A racing quadcopter's camera is held between two upright side plates, one on each side; 6,000 a year.

From the camera's tilt axis, in mm, forward and up:
- The plate lies in a 1.4 deep recess of an arched metal rail. The recess's outer edge has radius 20.1 about (3.9, 3.0); it is open toward the inside of the arch.
- M3 screws through plate and rail hold it at (−1.1, 19.9) and (19.9, −1.7).
- The camera has an M2 thread on the axis and another 9 behind it. Its tilt is set by hand, to at least 30° up, and must then stay.
- The deck is 15.7 below the axis. Circuit boards begin 12.4 behind it.
- It should be light, and must not short a wire that touches it.

The recess sets the thickness: 1.5 mm sheet in 1.4 mm of depth stands level or just proud, so the screws clamp the plate and not the rim. Phenolic laminate insulates and is light, and the shape is a plain routed profile.

The outer edge has a radius of 19.9 mm, which leaves 0.2 mm of play in the recess. From there a lobe reaches back round the tilt axis. Its radius of 11.6 mm stays 0.8 mm clear of the boards and leaves 1.5 mm outside the slot.

The camera turns on a screw in a 3 mm hole; an M2 screw needs a washer there. A second screw runs in an arc slot, 2.2 mm wide at 9 mm radius, and locks the tilt by friction. The slot allows 12 degrees down to 38 up, and its ends are the stops. A large opening above and ahead of the axis takes out weight and leaves a rim about 3 mm wide along the arch.

The model, in CadQuery:

```python
"""Camera cheek. The camera swings on the pivot hole and is locked in the arc slot.
x is forward from the middle of the circuit boards, y is up from the deck; the tilt axis is at (30.4, 15.7)."""

import math
import cadquery as cq

CHEEK_T = 1.5
M3_CLEAR = 3.2
CAGE_MID = 5.7
ARCH_SPAN = 57.2
ARCH_Y = 18.7
ARCH_R = 21
FRONT_ARCH = (CAGE_MID + ARCH_SPAN / 2, ARCH_Y)
NOSE_END = -22
KNEE_R = 14
RIM = 0.9
SEAT_PLAY = 0.2
UPPER_SPAN, UPPER_Y = 47.2, 35.6
FRONT_POSTS = [(CAGE_MID + UPPER_SPAN / 2, UPPER_Y), (50.3, 14)]
CHEEK_R = ARCH_R - RIM - SEAT_PLAY
CHEEK_LEAN = 3  # degrees; the top edge falls toward the back
PIVOT, PIVOT_D = (30.4, 15.7), 3
TILT_R, TILT_W, TILT_FROM, TILT_RANGE = 9, 2.2, 168, 50  # M2 lock screw of the camera
LOBE_R, LOBE_FROM, LOBE_TO, LOBE_BLENDS = 11.6, 224, 152, (4, 5)
CAMERA_CHIN = [(49.5, 6.5, 2), (40.6, 4.8, 1.5), (37.7, 7.2, 3)]
CAMERA_BACK = [(25.3, 25.3, 8), (24.6, 33, 3), (23.6, 34.3, 0.8), (25, 38.1, 2)]
EYE_R, EYE_FROM, EYE_TO, EYE_BLENDS = 16.8, 78, -6, (1.5, 1.5)
EYE_SILL = [(45, 19.9, 10), (34.6, 20.8, 5)]


def polar(centre, radius, angle):
    return centre[0] + radius * math.cos(math.radians(angle)), centre[1] + radius * math.sin(math.radians(angle))


def arched(*runs):
    """A closed outline of runs: (centre, radius, from angle, to angle, blends at the arc's two ends, corners that follow)."""
    rounds = []
    outline = cq.Workplane("XY")
    for i, (centre, radius, start, end, blends, corners) in enumerate(runs):
        first = polar(centre, radius, start)
        outline = outline.lineTo(*first) if i else outline.moveTo(*first)
        outline = outline.threePointArc(polar(centre, radius, (start + end) / 2), polar(centre, radius, end))
        for x, y, _ in corners:
            outline = outline.lineTo(x, y)
        rounds += corners + [(*polar(centre, radius, a), r) for a, r in zip((start, end), blends) if r]

    sketch = cq.Sketch().face(outline.close().val())
    for x, y, radius in rounds:
        sketch = sketch.reset().vertices(cq.selectors.NearestToPointSelector((x, y, 0))).fillet(radius)
    return sketch.reset()


blank = arched((FRONT_ARCH, CHEEK_R, 90 + CHEEK_LEAN, NOSE_END, (0, KNEE_R), CAMERA_CHIN),
               (PIVOT, LOBE_R, LOBE_FROM, LOBE_TO, LOBE_BLENDS, CAMERA_BACK))
eye = arched((FRONT_ARCH, EYE_R, EYE_FROM, EYE_TO, EYE_BLENDS, EYE_SILL))

TILT_TO = TILT_FROM + TILT_RANGE
TILT_MID = TILT_FROM + TILT_RANGE / 2
tilt_outer, tilt_inner = TILT_R + TILT_W / 2, TILT_R - TILT_W / 2
tilt_slot = (
    cq.Workplane("XY")
    .moveTo(*polar(PIVOT, tilt_outer, TILT_FROM))
    .threePointArc(polar(PIVOT, tilt_outer, TILT_MID), polar(PIVOT, tilt_outer, TILT_TO))
    .threePointArc(polar(polar(PIVOT, TILT_R, TILT_TO), TILT_W / 2, TILT_TO + 90), polar(PIVOT, tilt_inner, TILT_TO))
    .threePointArc(polar(PIVOT, tilt_inner, TILT_MID), polar(PIVOT, tilt_inner, TILT_FROM))
    .threePointArc(polar(polar(PIVOT, TILT_R, TILT_FROM), TILT_W / 2, TILT_FROM - 90), polar(PIVOT, tilt_outer, TILT_FROM))
    .close()
    .extrude(CHEEK_T)
)

cheek = (
    cq.Workplane("XY")
    .placeSketch(blank)
    .extrude(CHEEK_T)
    .cut(cq.Workplane("XY").placeSketch(eye).extrude(CHEEK_T))
    .cut(tilt_slot)
    .cut(cq.Workplane("XY").pushPoints([PIVOT]).circle(PIVOT_D / 2).extrude(CHEEK_T))
    .cut(cq.Workplane("XY").pushPoints(FRONT_POSTS).circle(M3_CLEAR / 2).extrude(CHEEK_T))
)

result = cheek
```
